A robot's head is two plastic half shells, a face and a back, each 2.5 mm thick. The back must come off for service of the lights behind the eyes, while the face stays. At the left temple we need something that stays with the face and holds the back to it.

Datum: the head's upright axis, at temple height. The halves meet in the plane across the axis, where their outside is about 93 mm from it. Seen from above, each half is a superellipse there, about 105 deep with exponent 2.6 in front, and 100 deep with 2.2 behind. The back shell has a 3.4 mm hole on this level, 12 mm behind the joint, for a 2.9 x 9.5 mm tapping screw whose head bears on the shell.

A wig covers the spot and gets tugged when the robot is dressed. The lower end of the head is screwed on elsewhere. 150 a year.

The lug has to be fast on one shell and releasable on the other, so it straddles the joint: 20 mm under the face, where it is bonded, and 20 mm under the back, where a screw pulls the shell down on it.

It is a block 40 long and 16 high, flat on the inside and curved outside to match each shell's own inner surface, with 0.18 mm of play. That curve differs from front to back, so I print it in PA12 rather than cut it from bar. No paint is needed under the wig.

It is 9 to 11 mm thick, which gives a thread-forming screw a proper hold. The 2.3 mm pilot hole stands square to the shell, in line with the hole in the back, and ends about 1 mm short of the inner face. The screw can't come out near the wiring. Behind the hole, over 6 mm of nylon is left to the lug's end.

CAD program (FreeCAD, mm):

```python
"""Left head lug. The head's axis is x = y = 0, and temple height is z = 1400; the face looks toward -y, so +x is the left."""

import math
import FreeCAD as App
import Part
from FreeCAD import Vector

LEFT, FRONT, BACK = 1, 1, -1
HEAD = [(1225, 45, 45, 45, 2, 2), (1255, 45, 45, 45, 2, 2), (1267, 45, 45, 45, 2, 2), (1275, 50, 68, 50, 2, 2), (1286, 61, 87, 59, 2.1, 2),
        (1301, 75, 98, 73, 2.2, 2), (1320, 85, 103, 87, 2.4, 2.1), (1342, 91, 105, 96, 2.6, 2.2), (1386, 94, 106, 102, 2.6, 2.2),
        (1425, 92, 102, 98, 2.6, 2.2), (1450, 82, 91, 86, 2.5, 2.2), (1470, 63, 69, 66, 2.3, 2.1), (1483, 36, 39, 38, 2.1, 2), (1487, 16, 17, 17, 2, 2),
        (1488, 3, 3, 3, 2, 2)]
HEAD_WALL = 2.5
PAST = 6  # how far a half's surface runs on past its parting
DRAFT = 0.6  # how far a formed half leans in next to its parting
LUG_Z, LUG_ANGLE, LUG, LUG_X, LUG_PLAY = 1400, 97, (40, 16), 80, 0.18  # the lugs that hold the back of the head, under the wig


def bisect(values, x):
    """How many of the rising values are at or below x."""
    return sum(v <= x for v in values)


def accumulate(gaps):
    """The running length at each end of the gaps, from 0."""
    run = [0]
    for gap in gaps:
        run.append(run[-1] + gap)
    return run


def hole(d, place, depth=12):
    """A hole's cylinder along the normal of its place, reaching depth to both sides of it."""
    point, normal = place
    return Part.makeCylinder(d / 2, 2 * depth, point - normal * depth, normal)


def eased(rows, step, sizes=6):
    """Rows at even steps on smooth curves through the given ones; the first columns are sizes."""
    gaps = [math.dist(a[:sizes], b[:sizes]) / math.sqrt(2) for a, b in zip(rows, rows[1:])]
    rates = [[(v - u) / h for u, v in zip(a, b)] for a, b, h in zip(rows, rows[1:], gaps)]
    slopes = [rates[0], *([2 * p * q / (p + q) if p * q > 0 else 0 for p, q in zip(a, b)] for a, b in zip(rates, rates[1:])), rates[-1]]
    run, out = accumulate(gaps), []
    count = round(run[-1] / step)
    for i in range(count + 1):
        k = min(bisect(run, i * run[-1] / count), len(gaps)) - 1
        h, t = gaps[k], (i * run[-1] / count - run[k]) / gaps[k]
        out.append([(1 + 2 * t) * (1 - t) ** 2 * a + t * (1 - t) ** 2 * h * p + t * t * (3 - 2 * t) * b + t * t * (t - 1) * h * q
                    for a, b, p, q in zip(rows[k], rows[k + 1], slopes[k], slopes[k + 1])])
    return [out[0], *([(u + 4 * v + w) / 6 for u, v, w in zip(a, b, c)] for a, b, c in zip(out, out[1:], out[2:])), out[-1]]


def upright(rows, step):
    """Rows of an upright body as chords across its parting, the plane y = 0."""
    return eased([(-a, z, a, z, front, back, m, n) for z, a, front, back, m, n in rows], step)


def spot(row, side, turn, lean=0):
    """The point of a row's half section, turn radians from its crest; lean gives draft next to the parting."""
    u0, v0, u1, v1 = row[:4]
    high, power = row[4 + (side < 0)], row[6 + (side < 0)]
    reach = (abs(math.sin(turn)) ** power + abs(math.cos(turn)) ** power) ** (-1 / power)
    across, up = reach * math.sin(turn), reach * math.cos(turn) * high
    across *= 1 - lean * (1 - math.exp(-up / 15)) / max(math.hypot(u1 - u0, v1 - v0) / 2, 20)
    return Vector((u0 + u1 + across * (u1 - u0)) / 2, -side * up, (v0 + v1 + across * (v1 - v0)) / 2)


def net(rows, side, lean=0, steps=24):
    """Points on one half of a body, evenly spaced along each row and running on past the parting."""
    out = []
    past = Vector(0, side * PAST, 0)
    for row in rows:
        fine = [spot(row, side, math.pi * (k / 96 - 0.5), lean) for k in range(97)]
        flare = (fine[-1] - fine[0]).normalize() * (PAST * lean / 15)
        fine = [fine[0] + past - flare, *fine, fine[-1] + past + flare]
        run = accumulate([(b - a).Length for a, b in zip(fine, fine[1:])])
        marks = [(min(bisect(run, s), len(run) - 1) - 1, s) for s in (run[-1] * k / steps for k in range(steps + 1))]
        out.append([fine[i] + (fine[i + 1] - fine[i]) * ((s - run[i]) / (run[i + 1] - run[i])) for i, s in marks])
    return out


def grown(points, by):
    """A net moved outward along its normals (inward if by is negative); its first and last rows stay flat."""
    last, wide, out = len(points) - 1, len(points[0]) - 1, []

    def normal(i, j):
        along = points[i][min(j + 1, wide)] - points[i][max(j - 1, 0)]
        return along.cross(points[min(i + 1, last)][j] - points[max(i - 1, 0)][j]).normalize()

    middle = points[last // 2]
    by *= math.copysign(1, normal(last // 2, wide // 2).dot(middle[wide // 2] - (middle[0] + middle[-1]) * 0.5))
    for i, row in enumerate(points):
        moves = [normal(i, j) * by for j in range(wide + 1)]
        if i in (0, last):
            axis = (row[-1] - row[0]).cross(row[wide // 2] - row[0]).normalize()
            moves = [m - axis * ((m - moves[wide // 2]).dot(axis)) for m in moves]
        out.append([p + m for p, m in zip(row, moves)])
    return out


def lofted(points, by=0):
    """The solid under a net, grown by so much."""
    wires = []
    for r in grown(points, by) if by else points:
        curve = Part.BSplineCurve()
        curve.interpolate(Points=r, Parameters=[float(k) for k in range(len(r))])
        wires.append(Part.Wire([curve.toShape(), Part.LineSegment(r[-1], r[0]).toShape()]))
    return Part.makeLoft(wires, True, False, False, 8)


def row_at(rows, z):
    k = min(max(bisect([r[1] for r in rows], z), 1), len(rows) - 1)
    t = (z - rows[k - 1][1]) / (rows[k][1] - rows[k - 1][1])
    return [a + (b - a) * t for a, b in zip(rows[k - 1], rows[k])]


def around(row, angle, lean=0):
    """The point of an upright body's row, angle degrees from its front toward +x."""
    angle = (angle + 90) % 360 - 90
    return spot(row, FRONT, math.radians(angle), lean) if angle <= 90 else spot(row, BACK, math.radians(180 - angle), lean)


def on(rows, angle, z, lean=0):
    """The place on an upright body at an angle and a height: its point and its outward normal."""
    def point(a, h):
        return around(row_at(rows, h), a, lean)

    across = (point(angle + 1, z) - point(angle - 1, z)).normalize()
    normal = across.cross(point(angle, z + 2) - point(angle, z - 2)).normalize()
    return point(angle, z), normal


HEAD_ROWS = upright(HEAD, 6.5)


def head_body(side, by=0):
    return lofted(net(HEAD_ROWS, side, lean=DRAFT), by)


LUG_PLACE = on(HEAD_ROWS, LEFT * LUG_ANGLE, LUG_Z, lean=DRAFT)


def make_left_head_lug():
    """Bonded into the face and reaching over the seam; the back of the head is screwed to it, and comes off for the eye board."""
    halves = []
    for side in (FRONT, BACK):
        corner = Vector(LUG_X, min(0, -side * LUG[0] / 2), LUG_Z - LUG[1] / 2)
        half = Part.makeBox(100 - LUG_X, LUG[0] / 2, LUG[1], corner)
        halves.append(half.common(head_body(side, -HEAD_WALL - LUG_PLAY)))
    lug = halves[0].fuse(halves[1]).removeSplitter()
    return lug.cut(hole(2.3, LUG_PLACE, 11.5)).removeSplitter()


result = make_left_head_lug()
Part.show(result)
```
